People working near a robot arm must see its state from all sides, by a light on top of its turning tower's cover. The cover ends in a flat face of Ø146 mm; from that face, a dome in its middle, which tapers from Ø105 mm at its foot to Ø104 mm at its rim, is 9 mm high at the rim, and an LED ring from Ø111 to Ø129 mm stands 2.5 mm high. The part covers the LEDs, keeps dust off them and must have no edge that hurts on contact; 200 a year.

I turn a ring from cast acrylic tube, which passes the light and wastes little material. At 200 a year it needs no mould.

Below, a recess 3 mm deep and out to Ø132 takes the LED ring with 0.5 mm over it. Outside the recess, a flat rim 7 mm wide stands on the cover, and there the ring is bonded and closed to dust.

The bore is Ø105.6, which leaves 0.5 mm round the tapered dome at the bore's lower end and 0.8 mm at its top, under the rounded edge; adhesive has to fill this gap too, or dust gets in. The ring is 9 mm high there, level with the dome's rim. Toward the outside the top falls in two slopes, and over a rounded edge, to 3 mm at Ø146. So the light leaves sideways as well as upward, and a hand meets a step of only 3 mm. Left sharp, the step's edge at Ø146 and the bore's top edge could hurt on contact, which the brief forbids. So the first has a radius of 1 mm and the second one of 0.5 mm.

CAD program (CadQuery, mm):

```python
"""Tower light."""

import cadquery as cq

CROWN = 105
LIGHT_RING = 146
LIGHT_HEIGHT = 9
LED_CIRCLE = 120
STEP_ROUND = 1  # radius of the outer step's edge
BORE_ROUND = 0.5  # radius of the bore's top edge


def make_turned(profile):
    """Revolves a half section about the Z axis: (diameter, z)."""
    return (
        cq.Workplane("XZ")
        .polyline([(d / 2, z) for d, z in profile])
        .close()
        .revolve(360, (0, 0, 0), (0, 1, 0))
    )


def tower_light_profile():
    return [(CROWN + 0.6, 3), (LED_CIRCLE + 12, 3), (LED_CIRCLE + 12, 0), (LIGHT_RING, 0), (LIGHT_RING, 3.5), (LIGHT_RING - 9, 7),
            (LIGHT_RING - 24, LIGHT_HEIGHT), (CROWN + 0.6, LIGHT_HEIGHT)]


def make_tower_light():
    """The bore's top edge and the step's are rounded, so that neither hurts a hand."""
    light = make_turned(tower_light_profile())
    for ring, radius in ((0, BORE_ROUND), (-1, STEP_ROUND)):  # on the narrowest circle, then on the widest
        light = light.edges("%CIRCLE").edges(cq.selectors.RadiusNthSelector(ring)).edges(">Z").fillet(radius)
    return light


result = make_tower_light()
```
